This part carries the work under a benchtop drill press and tilts 45 degrees to either side. It bears on a flat disc, 53 mm across, whose centre is the tilt axis; the drill comes down 81.5 mm in front of that disc, an M12 × 30 bolt on the axis clamps the joint with a spring washer 2.5 mm thick and 21.1 mm across and needs 17.5 mm of its length in the disc, and a fixed angle scale round the axis shows its face at a radius of 27 mm. A vise with a sole of 147 × 130 mm and bolt slots 108 mm apart stands on top; thrust, vise and work press with 800 N at the drill, which may be 13 mm thick, and 5,000 tables a year go to workshops with oil and chips.

The load hangs 81.5 mm from its support and makes 800 N × 81.5 mm = 65 N m there. A top 4.5 mm thick gets its stiffness from a skirt 19 mm deep and two ribs. The ribs grow from 7.5 mm at the front to about 30 mm at the lug, as the moment does.

The lug is 10 mm thick under the bolt's washer, which leaves the bolt its 17.5 mm in the disc. A pull of 65 N m / 26.5 mm = 2.5 kN only just keeps the table from tipping over the disc's lower edge. For the faces to stay shut all over, the bolt must pull with 8 × 65 N m / 53 mm = 9.8 kN, still little for M12. Even with oil and a friction of 0.1, the joint then carries 980 N, more than the 800 N. The drill's line crosses the tilt axis, so friction can hold the angle.

The top lies 27 mm above the axis. A small notch in its rear edge therefore runs level with the scale.

It measures 165 × 158 mm, enough for the vise's whole sole. Two 17 mm slots lie 108 mm apart under the vise's own, and a 16 mm hole lets the drill through while the table is level. Tilted 45 degrees, the top meets the drill's line 27 mm × tan 45° = 27 mm from the hole's centre, so work that is drilled through then needs packing under it. Sand-cast iron forms ribs, skirt and lug together; top, tilt face and bolt seat are machined.

The part in build123d (millimetres):

```python
"""Table. Its origin is the tilt axis, on the face that bears on the disc."""

from math import radians, tan
from build123d import *

X = Vector(1, 0, 0)
Z = Vector(0, 0, 1)
CUT = Mode.SUBTRACT
SIDES = (-1, 1)
CLEAR = {3: 3.4, 4: 4.5, 5: 5.5, 6: 6.6, 8: 9, 10: 10.5, 12: 12.5}  # clearance holes
IRON_WALL = 4.5
DRAFT = 1.5
FILLET = 3
STOCK = 2
LEAN = tan(radians(DRAFT))
EDGE_BREAK = 0.4  # on the castings' cut edges that a hand meets
SLOT_DRAFT = 2
RIB_T = 3.6
TILT_Z = 140
TILT_X = 45
TILT_D = 53
TABLE_Z, TABLE_LENGTH, TABLE_HALF, TABLE_SKIRT, TABLE_PLATE = 167, 165, 79, 19, 4.5
TABLE_TAB, TABLE_TAB_HALF, TABLE_BOSS = 5, 27, 10
TABLE_SLOT_X, TABLE_SLOT_Y, TABLE_SLOT_W = (28, 142), 54, 17
TABLE_HOLE_D, INDEX_LENGTH, INDEX_DEPTH = 16, 6, 0.4
TABLE_RIB_Y, TABLE_EDGE_Y, TILT_SEAT_HALF, TILT_SEAT_H, TILT_SEAT_R = 22, 40, 17.5, 12, 6.5
SPINDLE_X = 126.5


def level(z):
    """Plan view at a height: (x, y), facing up."""
    return Plane.XY.offset(z)


def side(y):
    """Side view: (x, z), facing -y."""
    return Plane.XZ.offset(-y)


def front(x):
    """Front view: (y, z), facing +x."""
    return Plane.YZ.offset(x)


def outline(plane, *corners):
    """A polygon; a corner's third number rounds it."""
    with BuildSketch(plane) as sketch:
        with BuildLine():
            Polyline(*[c[:2] for c in corners], close=True)
        make_face()
        for u, v, radius in (c for c in corners if len(c) == 3 and c[2]):
            fillet(sketch.vertices().sort_by_distance((u, v, 0))[0], radius)
    return sketch.sketch


def both_sides(*corners):
    """Corners on one side of the first axis, and their mirror images."""
    return [*corners, *[(c[0], -c[1], *c[2:]) for c in reversed(corners)]]


def panel(plane, u0, u1, v0, v1, radius=0):
    return outline(plane, (u0, v0, radius), (u1, v0, radius), (u1, v1, radius), (u0, v1, radius))


def slot(plane, a, b, width):
    with BuildSketch(plane) as sketch:
        SlotCenterPoint(((a[0] + b[0]) / 2, (a[1] + b[1]) / 2), b, width)
    return sketch.sketch


def disc(at, way, d):
    with BuildSketch(Plane(at, z_dir=way)) as sketch:
        Circle(d / 2)
    return sketch.sketch


def bore(at, way, d, depth):
    bores([at], way, d, depth)


def bores(places, way, d, depth):
    extrude([disc(at, way, d).face() for at in places], depth, mode=CUT)


def turned(*profile, at=(0, 0, 0), way=Z, mode=Mode.ADD):
    """Revolves (radius, height) corners about an axis."""
    frame = Plane(at, z_dir=way)
    revolve(outline(Plane(at, x_dir=frame.x_dir, z_dir=-frame.y_dir), *profile), Axis(at, way), mode=mode)


def break_edges(z, looks, *paths):
    """Chamfers edges of a level face that looks up (1) or down (-1). Seen from above, the metal lies to the left of each path's corners."""
    e = EDGE_BREAK
    for corners in paths:
        with BuildLine(level(z)) as path:
            Polyline(*[c[:2] for c in corners])
            for x, y, radius in corners[1:-1]:
                fillet(path.vertices().sort_by_distance((x, y, 0))[0], radius)
        out = (Vector(corners[1][:2]) - Vector(corners[0])).cross(Z)
        across = Plane((*corners[0], z), x_dir=out, z_dir=out.cross(Z * looks))
        sweep(outline(across, (-2 * e, e), (e, -2 * e), (e, e)), path.line, mode=CUT)


def edges_at(part, axis, value):
    """The edges that lie in a plane across an axis."""
    return [e for e in part.edges() if all(abs((e @ t).dot(axis) - value) < 0.001 for t in (0, 0.4, 1))]


TABLE_TOP_H = TABLE_Z - TILT_Z
TABLE_RIM_H, TABLE_UNDER_H = TABLE_TOP_H - TABLE_SKIRT, TABLE_TOP_H - TABLE_PLATE
TILT_LUG_X = (-STOCK - 0.7, TABLE_BOSS + STOCK + 0.5)  # as cast


def table_ribs():
    """Two ribs that deepen toward the tilt lug"""
    foot = -9
    with BuildPart() as ribs:
        for s in SIDES:
            edges = [(s * TABLE_RIB_Y + k * (RIB_T / 2 + (h - foot) * LEAN * 0.75), h) for k, h in ((-1, foot), (1, foot), (1, TABLE_TOP_H), (-1, TABLE_TOP_H))]
            extrude(outline(front(0), *edges), TABLE_LENGTH)
        extrude(outline(side(0), (TABLE_BOSS - 2, foot), (60, TABLE_RIM_H + 3, 40), (TABLE_LENGTH - 3, TABLE_RIM_H + 7), (TABLE_LENGTH - 3, TABLE_UNDER_H + 1),
                        (TABLE_BOSS - 2, TABLE_UNDER_H + 1)), TABLE_HALF, both=True, mode=Mode.INTERSECT)
    return ribs.part


def table_plan():
    """The skirt's lower edge, from one side of the tab round to the other."""
    tab, side_y = -TABLE_TAB_HALF - 0.5, -TABLE_HALF - 0.5
    return both_sides((0, tab), (TABLE_TAB, tab - 4.5, 2), (TABLE_TAB, side_y, 7), (TABLE_LENGTH, side_y, 7))


def table_lining():
    """The same edge inside."""
    rear, y = TABLE_TAB + IRON_WALL, IRON_WALL - TABLE_HALF - 0.5
    return both_sides((TILT_LUG_X[1], -TABLE_TAB_HALF - 2.5, 6), (rear, -TABLE_TAB_HALF - 10.5, 6), (rear, y, 4), (TABLE_LENGTH - IRON_WALL, y, 4))


def table_mouth():
    return outline(level(TABLE_RIM_H), *table_lining())


def table_skirt_edges():
    """Both edges, as far as they are clear of the tilt lug."""
    outside, inside = [both_sides((plan[2][0], -TABLE_EDGE_Y), *plan[2:4]) for plan in (table_plan(), table_lining())]
    return outside, inside[::-1]


def table_core():
    """The room under the top, round the ribs and the boss of the centre hole"""
    with BuildPart() as hollow:
        extrude(table_mouth(), TABLE_UNDER_H - TABLE_RIM_H, taper=2)
        add(table_ribs(), mode=CUT)
        fillet([e for e in hollow.edges(Select.NEW) if abs((e % 0.5).Z) > 0.9], FILLET + 0.5)
        fillet(edges_at(hollow, Z, TABLE_UNDER_H), FILLET)
        turned((0, 0), (18, 0), (12, 3, 2), (0, 3), at=(SPINDLE_X - TILT_X, 0, TABLE_UNDER_H), way=-Z, mode=CUT)
        for s in SIDES:
            extrude(slot(level(TABLE_UNDER_H - 1), *[(x, s * TABLE_SLOT_Y) for x in TABLE_SLOT_X], TABLE_SLOT_W + 0.4), TABLE_PLATE + STOCK + 2, taper=SLOT_DRAFT)
    return hollow.part


def table_casting():
    """The outside as cast, parted at the skirt's lower edge."""
    (_, tab), (back, lug) = table_plan()[0], TILT_LUG_X
    with BuildPart() as table:
        # The tab at the rear carries the index mark, and under it the tilt lug.
        extrude(outline(level(TABLE_RIM_H), (back, tab), *table_plan(), (back, -tab)), TABLE_SKIRT + STOCK, taper=DRAFT)
        with BuildPart():
            extrude(panel(level(TABLE_RIM_H), back, lug, -TILT_D, TILT_D), -TABLE_RIM_H - TILT_D, taper=DRAFT)
            foot = -tab - (TABLE_RIM_H + TILT_D / 2) * 2 * LEAN
            extrude(outline(front(0), (tab, TABLE_RIM_H), (-foot, -TILT_D / 2, foot), (foot, -TILT_D / 2, foot), (-tab, TABLE_RIM_H)), TILT_D, both=True, mode=Mode.INTERSECT)
        add(table_ribs())
    return table.part


with BuildPart() as table:
    add(table_casting())
    add(table_core(), mode=CUT)
    split(bisect_by=level(TABLE_TOP_H), keep=Keep.BOTTOM)
    split(bisect_by=front(0))
    bore((SPINDLE_X - TILT_X, 0, TABLE_TOP_H), -Z, TABLE_HOLE_D, TABLE_SKIRT)
    chamfer(edges_at(table, Z, TABLE_TOP_H), EDGE_BREAK)
    break_edges(TABLE_RIM_H, -1, *table_skirt_edges())
    extrude(outline(front(0), (-INDEX_DEPTH, TABLE_TOP_H), (0, TABLE_TOP_H - INDEX_DEPTH), (INDEX_DEPTH, TABLE_TOP_H)), INDEX_LENGTH, mode=CUT)
    # Seat of the tilt bolt's washer
    extrude(panel(level(TILT_SEAT_H), TABLE_BOSS, TABLE_BOSS + 20, -TILT_SEAT_HALF, TILT_SEAT_HALF, TILT_SEAT_R), -TILT_D, mode=CUT)
    bore((0, 0, 0), X, CLEAR[12], TABLE_BOSS)

result = table.part
```
